- Lies between a gas grill's burners and its cast floor. Keeps direct heat off the floor, yet lets air up and grease down.
- Datum: the centre of four floor bosses, tapped M5, at 130 mm either side and 65 mm front and rear.
- Air holes in the floor have 38 mm collars, whose tops lie 11 to 17 mm below the boss tops. They are centred 50, 95, 140 and 185 mm either side on the cross line, and 50 mm either side at 50 mm front and rear.
- Grease must not drip straight into those air holes.
- Burner tubes pass 22 mm above the boss tops, at 450 °C.
- 10,000 a year.

Blocking heat while passing air and grease means a plate with holes, placed so that none lies over an air hole. I use 0.8 mm stainless 304 sheet, pierced, blanked and folded in dies.

The flat is 440 x 170 mm and covers all twelve air holes. Its own twelve openings are 28 mm across, in two rows 40 mm front and rear of the middle, at 99, 147 and 195 mm either side. Their edges stay 26 mm from the cross line, and the eight collars on that line reach only 19 mm. The other four collars lie 17 mm clear of the nearest opening. Grease that falls through therefore lands on the floor beside a collar.

Thin sheet of this length would be floppy and would warp in the heat, so both long edges have a 14 mm lip turned up at 35°. The lips rise about 9 mm, leaving 13 mm below the burners. Four 6 mm holes give the M5 screws room for growth.

The part in CadQuery (millimetres):

```python
"""Radiation shield. Y runs to the rear; the origin is level with the boss tops, 20 mm behind the centre of the four bosses."""

from math import cos, radians, sin, tan
import cadquery as cq


def polar(radius, angle):
    return radius * cos(radians(angle)), radius * sin(radians(angle))


SIDES = (-1, 1)
VENT_D = 28
SHIELD_BOSSES = [(s * 130, y) for s in SIDES for y in (-85, 45)]
THIN_SHEET = 0.8
KNOB_X = 147
RADIATION_SHIELD, RADIATION_Y = (440, 170), -20
LIP_ANGLE = 35


def mirrored(*half):
    """A profile from one half."""
    return [*half, *[(-x, z) for x, z in reversed(half)]]


width, depth = RADIATION_SHIELD
lip_x, lip_z = polar(14, LIP_ANGLE)
t = THIN_SHEET / 2
nx, nz = t * sin(radians(LIP_ANGLE)), t * cos(radians(LIP_ANGLE))
miter = t * tan(radians(LIP_ANGLE / 2))

# Sheet outline about its middle line
section = mirrored(
    (-depth / 2 + miter, t),
    (-depth / 2 - lip_x + nx, lip_z + nz),
    (-depth / 2 - lip_x - nx, lip_z - nz),
    (-depth / 2 - miter, -t),
)
vents = [
    (s * KNOB_X + x, RADIATION_Y + y)
    for s in SIDES
    for x in (-48, 0, 48)
    for y in (-40, 40)
]

shield = (
    cq.Workplane("YZ", origin=(-width / 2, RADIATION_Y, t))
    .polyline(section)
    .close()
    .extrude(width)
)

# Inside bend radii of one thickness, outside radii of two
shield = shield.edges("|X and >>Z[1]").fillet(THIN_SHEET)
shield = shield.edges("|X and <Z").fillet(2 * THIN_SHEET)

top = cq.Workplane("XY", origin=(0, 0, THIN_SHEET))
shield = shield.copyWorkplane(top).pushPoints(vents).hole(VENT_D)
shield = shield.copyWorkplane(top).pushPoints(SHIELD_BOSSES).hole(6)

result = shield
```
